- Coloured cover over one face of a toy robot's forearm. The bright core beneath should still show at the wrist and along the underside.
- Datum: shoulder ball's centre; x toward the hand, y up, z = 0 at the arm's seam. The cover lies on the negative z side and meets its opposite number at the seam along the top.
- Core: a smooth pillow about 40 x 26 mm, 10.35 mm high over x/y 19/8.5. It ends at a cuff line from 26.8/-12 to 40.2/28.
- The core is ABS, vacuum metallised under a clear lacquer.
- The core has three 1.9 mm holes along z, at 12/14.5, 17.5/2 and 27.5/13.5.
- The shoulder, 12.1 mm in radius at the seam, turns 55 degrees about z beside the cover's edge.
- A child must not be able to pry it off: 67 N on any edge that can be gripped.
- Needed: 200,000 a year.

This is a thin coloured skin that has to look like part of the arm and stay on when a child picks at it. Moulded ABS suits it, since it takes colour and cements well. That holds only on bare ABS: on the core's lacquer the cement would hold no better than the metal film beneath. So the core must be masked where the cover lies before it is metallised.

The inside follows the core with 0.03 mm for glue, and the skin is 1.12 mm thick. The whole pillow faces the mould's opening direction and leans slightly at the seam, so it needs no slide.

Three 1.8 mm pegs enter the core's holes. They place the cover while the cement sets, and being spread in a triangle they stop it from turning.

The edge toward the shoulder is an arc of 12.5 mm radius, which leaves 0.4 mm round the turning shoulder. The lower edge runs above the core's underside, and the front edge stops short of the cuff, so the bright core shows at both. A panel raised by 0.5 mm breaks up the surface. Whether the cemented edges bear 67 N is to be tested.

The model, in CadQuery:

```python
"""Boss side cover."""

import math
import cadquery as cq

GLUE = 0.03
PEG, PEG_LONG = 1.8, 3.2  # pegs behind trim
FAR = 50  # clear of every piece
ARM_GAP_R = 12.4
COVER_PEGS = [(12, 14.5), (17.5, 2), (27.5, 13.5)]
FOREARM = [(-3, 10), (1, 15.8), (6, 19.3), (12, 21.5), (18, 22.3), (27, 20.4), (34.5, 16.5), (39.5, 9), (38, 0), (31, -5.7), (21, -6.2), (11, -4.3), (2, 0), (-2.5, 5)]
FOREARM_DEPTH, FOREARM_CENTRE, COVER = 11.5, (19, 8.5), 1.15
COVER_EDGE = [(-8, 2.5, 0), (21, -1.3, 6), (26, -0.2, 2), (35.6, 27, 0), (-8, 27, 0)]
COVER_PANEL = [(19.6, 18, 3), (20.8, 12, 9), (20.2, 1.2, 0.8), (23.4, 1, 0.8), (29.4, 15.4, 3)]


def smooth(points):
    """A closed periodic curve through 40 points."""
    return cq.Edge.makeSpline(points, periodic=True, parameters=list(range(41)))


def contour(points, inset=0):
    """A smooth closed outline through clockwise points (x, y), moved inward by inset."""
    spots = [cq.Vector(x, y, 0) for x, y in points]
    curve = cq.Edge.makeSpline([*spots, spots[0]], tangents=[(spots[1] - spots[-1]).normalized()] * 2, scale=False)
    moved = []
    for k in range(40):
        way = curve.tangentAt(k / 40)
        moved.append(curve.positionAt(k / 40) + cq.Vector(way.y, -way.x, 0) * inset)
    return smooth(moved)


def pad(points, z0, z1):
    """A polygon with corners (x, y, radius), extruded from z0 to z1."""
    body = cq.Workplane("XY", origin=(0, 0, z0)).polyline([(x, y) for x, y, _ in points]).close().extrude(z1 - z0)
    for x, y, radius in points:
        if radius:
            body = body.edges(cq.selectors.NearestToPointSelector((x, y, (z0 + z1) / 2))).fillet(radius)
    return body


def hole(x, y, d, z0=-FAR, z1=FAR):
    return cq.Workplane("XY", origin=(x, y, z0)).circle(d / 2).extrude(z1 - z0)


def dome(points, high, power, centre, inset=0, side=1):
    """A pillow over a smooth outline, lofted through copies that shrink toward the centre; power 2 is elliptic, 4 nearly flat."""
    base, high = contour(points, inset), high - inset
    rim = [base.positionAt((k + 0.5) / 40) - cq.Vector(*centre, 0) for k in range(40)]
    reach = sum(p.Length for p in rim) / len(rim)
    turns = [math.acos(0.08 ** (power / 2)) * (k / 400) ** 2 for k in range(401)]
    rise = [math.sin(t) ** (2 / power) * high for t in turns]
    fine = [(math.cos(t) ** (2 / power) * (1 - 0.035 * z / reach), z) for t, z in zip(turns, rise)]  # leans in 2 degrees at the parting
    run = [0]
    for a, b in zip(fine, fine[1:]):
        run.append(run[-1] + math.hypot((b[0] - a[0]) * reach, b[1] - a[1]))
    rows = [fine[min(range(401), key=lambda i: abs(run[i] - run[-1] * k / 11))] for k in range(12)]
    wires = [cq.Wire.assembleEdges([smooth([p * size + cq.Vector(*centre, side * z) for p in rim])]) for size, z in rows]
    return cq.Workplane(obj=cq.Solid.makeLoft(wires))


def level(body, x, y):
    """The height of a body's top at (x, y)."""
    line = cq.Edge.makeLine(cq.Vector(x, y, -FAR), cq.Vector(x, y, FAR))
    return max(v.Z for v in line.intersect(body.val()).Vertices())


def forearm(inset=0, side=1):
    return dome(FOREARM, FOREARM_DEPTH, 2.3, FOREARM_CENTRE, inset, side)


side = -1

cover = (
    forearm(0, side)
    .union(forearm(-0.5, side).intersect(pad(COVER_PANEL, side, side * FAR)))
    .intersect(pad(COVER_EDGE, -FAR, FAR).cut(hole(0, 0, 2 * ARM_GAP_R + 0.2)))
    .cut(forearm(COVER - GLUE, side))
)

inner, middle = forearm(COVER), forearm(COVER / 2, side)
for x, y in COVER_PEGS:
    peg = hole(x, y, PEG, side * (level(inner, x, y) - PEG_LONG + 0.4), side * FAR)
    cover = cover.union(peg.intersect(middle))

result = cover
```
